- Glowing ring on the control panel of a pool robot; it also closes the light holes beneath it against water.
- Sits in a groove in a black polycarbonate face: outer diameter 13.2 mm, inner 8.8, depth 1.1.
- The groove's floor is 1.2 mm thick and has sixteen 1 mm holes on a circle of 11 mm, lit from behind. There is free space behind the floor.
- Water pressure: 39 kPa at 4 m, about 3 N over the ring.
- The front is in plain view and is touched by wet hands; sun and chlorine.
- One per robot, 30,000 robots a year.

The ring must pass light and join tightly to polycarbonate, so it is moulded in polycarbonate and welded to the groove's floor. It is 13 mm outside and 9 inside, which leaves 0.1 mm of play on each side. At 1.2 mm thick it ends 0.1 mm above the face. The 1 mm holes leave a weld land of 0.5 mm on both sides of them.

A gate is hard to place on a part this small: the front is visible and the back is the weld. So a peg of 0.9 mm stands on the back, passes through one of the sixteen holes and ends 0.9 mm behind the floor. The gate is on its free end, where the scar does no harm. The peg also sets the ring's position for welding. Fifteen holes are left for light.

The model, in OpenSCAD:

```openscad
// Light ring.

$fn = 96;

DRAFT = 0.7;
RING_D = 13;
RING_PEG_D = 0.9;
RING_PEG_END = -3.2;
RING_W = 2;
RING_BOTTOM = -1.1;
RING_TOP = 0.1;
eps = 0.01;

// A round boss standing down from root to tip, d across at the tip; it runs eps into the body above.
module boss(d, root, tip, draft = DRAFT) {
    height = root - tip + eps;
    translate([0, 0, tip])
        cylinder(h = height, r1 = d / 2, r2 = d / 2 + height * tan(draft));
}

module light_ring() {
    rotate_extrude()
        translate([RING_D / 2 - RING_W, RING_BOTTOM])
            square([RING_W, RING_TOP - RING_BOTTOM]);

    // a peg through one of the housing's light holes; its free end takes the gate
    translate([RING_D / 2 - RING_W / 2, 0, 0])
        boss(RING_PEG_D, RING_BOTTOM, RING_PEG_END);
}

light_ring();
```
